- Outer forearm of a below-elbow prosthesis. It joins the wrist collar to the socket and covers the battery and a circuit board.
- Datum: the collar's shoulder, 52 mm across. Distances run along the axis toward the elbow.
- Collar: spigot 47.4 mm across and 10 long, with five M2 threads at 5 mm, 72° apart.
- Socket: band 89.8 mm across from 143 to 152 mm, with six M2 threads at 147.5 mm, in two opposite groups of three, 19° and 39° apart.
- Battery corners reach 27.8 mm from the axis, from 32.5 mm onward.
- Angles about the axis, from the palm's side with the wrist at rest, anticlockwise as seen from the hand: collar threads from -99°, socket threads at -91°, -72° and -33° and opposite these, switch and USB port at 65°, middle of the battery at 200°.
- On one side: a snap-in rocker switch at 87 mm (hole 19.2 × 13 in a 2.4 mm panel) and a 14 × 18 mm charger board with a USB port at 61 mm.
- Carries a 226 N pull from a bag's handle in the fingers, and everyday knocks. The pull runs along the hand, 8° off the forearm's axis, and passes it on the palm's side, 32 mm away at the collar's threads and 52 mm at the socket's.
- 20 a year.

The shell is a load-bearing tube with a switch panel and a charger pocket inside. At 20 a year, powder-printed PA12 gives all of that in one piece without a mould; paint finishes it.

The outside starts at 52.4 mm, 0.2 mm proud of the collar all round, and runs as a cone into an arc that ends at 95 mm over the socket. The wall is about 2.4 mm, which clears the battery's corners. Both ends slide over their neighbours with 0.2 mm of play a side.

At the neck the wall grows to about 3 mm, because ten countersunk screws, 36° apart, carry the pull there: 226 / 10 = 23 N each. The lever of 32 mm adds 226 × 32 / (5 × 24) = 60 N on the worst one, with half the ten screws counted on a radius of 24 mm. Below the countersink 1.7 mm of straight hole remains, so the bearing pressure is 83 / (2 × 1.7) = 24 MPa. At the rim the lever is 52 mm and the straight hole 1.3 mm. Twelve screws, 30° apart on a radius of 45 mm, leave 226 / 12 + 226 × 52 / (6 × 45) = 62 N on the worst one there, or 62 / (2 × 1.3) = 24 MPa.

Printed PA12 breaks at about 48 MPa, twice what either row bears. Screws in the collar's five threads alone would press with 166 N, or 49 MPa, and in the socket's six, with their uneven groups, with 193 N, or 74 MPa. So the collar's designer is asked for five more M2 threads, midway between the five, and the socket's designer for twelve M2 threads at 147.5 mm, 30° apart from -72°, in place of the six. The shell carries the pull safely only with all 22 screws in.

The curved wall is flattened to a 2.4 mm panel round the switch, so that its sprung wings catch. The charger lies in an inner pocket, 14.4 × 18.4 mm, behind a slot for the plug.

The model, in CadQuery:

```python
"""Shell. Z points to the hand, and the collar's shoulder lies at Z = -27."""

import cadquery as cq

SHELL_TOP, SHELL_RIM, SHELL_WALL = -27, -180, 2.4
SHELL_LINE = [(26.2, SHELL_TOP), (44.4, -134), (47.5, SHELL_RIM)]  # a cone that runs out in an arc
SHELL_NECK_R = 23.9
SHELL_MOUTH_R = 45.1
NECK_SCREW_Z, NECK_SCREW_R, NECK_SCREWS = -32, 26.7, [-99 + 36 * k for k in range(10)]
RIM_SCREW_Z, RIM_SCREW_R, RIM_SCREWS = -174.5, 47.5, [-72 + 30 * k for k in range(12)]
PORT_AZIMUTH, PORT_SLOPE, SWITCH_AT, CHARGER_AT = 65, 9.5, (41.2, -114), (36.8, -88)
SWITCH_HOLE = (19.2, 13)
COLLAR_END = -37


def radial(azimuth, r, z, slope=0):
    """A place on the forearm's wall, with Z pointing out of it."""
    return (
        cq.Location((0, 0, 0), (0, 0, 1), azimuth)
        * cq.Location((r, 0, z))
        * cq.Location((0, 0, 0), (0, 1, 0), 90 - slope)
    )


SHELL_SCREWS = [radial(a, NECK_SCREW_R, NECK_SCREW_Z) for a in NECK_SCREWS] + [radial(a, RIM_SCREW_R, RIM_SCREW_Z) for a in RIM_SCREWS]
SWITCH_SEAT, CHARGER_SEAT = (radial(PORT_AZIMUTH, *at, PORT_SLOPE) for at in (SWITCH_AT, CHARGER_AT))


def block(seat, length, width, top, bottom):
    return (
        cq.Workplane(cq.Plane(seat))
        .workplane(offset=bottom)
        .rect(length, width)
        .extrude(top - bottom)
    )


lining = [(26.2, -41), (SHELL_LINE[1][0] - SHELL_WALL, SHELL_LINE[1][1]), (SHELL_MOUTH_R, -166)]
outside = (
    cq.Workplane("XZ")
    .moveTo(0, SHELL_TOP)
    .lineTo(*SHELL_LINE[0])
    .lineTo(*SHELL_LINE[1])
    .tangentArcPoint(SHELL_LINE[2], relative=False)
    .lineTo(0, SHELL_RIM)
    .close()
    .revolve(360, (0, 0), (0, 1))
)
cavity = (
    cq.Workplane("XZ")
    .moveTo(0, SHELL_TOP)
    .lineTo(SHELL_NECK_R + 0.5, SHELL_TOP)
    .lineTo(SHELL_NECK_R, SHELL_TOP - 0.5)
    .lineTo(SHELL_NECK_R, COLLAR_END - 1)
    .lineTo(*lining[0])
    .lineTo(*lining[1])
    .tangentArcPoint(lining[2], relative=False)
    .lineTo(SHELL_MOUTH_R, SHELL_RIM + 0.5)
    .lineTo(SHELL_MOUTH_R + 0.5, SHELL_RIM)
    .lineTo(0, SHELL_RIM)
    .close()
    .revolve(360, (0, 0), (0, 1))
)
shell = outside.cut(cavity).rotate((0, 0, 0), (0, 0, 1), 60)
shell = shell.faces("<Z").edges(cq.selectors.RadiusNthSelector(-1)).fillet(1.2)

screw = (
    cq.Workplane("XZ")
    .polyline([(0, 2), (2.24, 2), (2.24, 0), (1.15, -1.09), (1.15, -4), (0, -4)])
    .close()
    .revolve(360, (0, 0), (0, 1))
    .val()
)
shell = shell.cut(cq.Compound.makeCompound([screw.moved(place) for place in SHELL_SCREWS]))

length, width = SWITCH_HOLE
shell = (
    shell
    .union(block(SWITCH_SEAT, length + 5, width + 5, 0, -SHELL_WALL))
    .cut(block(SWITCH_SEAT, length + 2, width + 2, -SHELL_WALL, -8))
    .cut(block(SWITCH_SEAT, length, width, 1, -8))
)
shell = (
    shell
    .union(block(CHARGER_SEAT, 17.6, 21.6, -2.2, -6.2))
    .cut(block(CHARGER_SEAT, 14.4, 18.4, -5.2, -7))
    .cut(block(CHARGER_SEAT, 3.6, 8.2, 1, -7))
)

result = shell
```
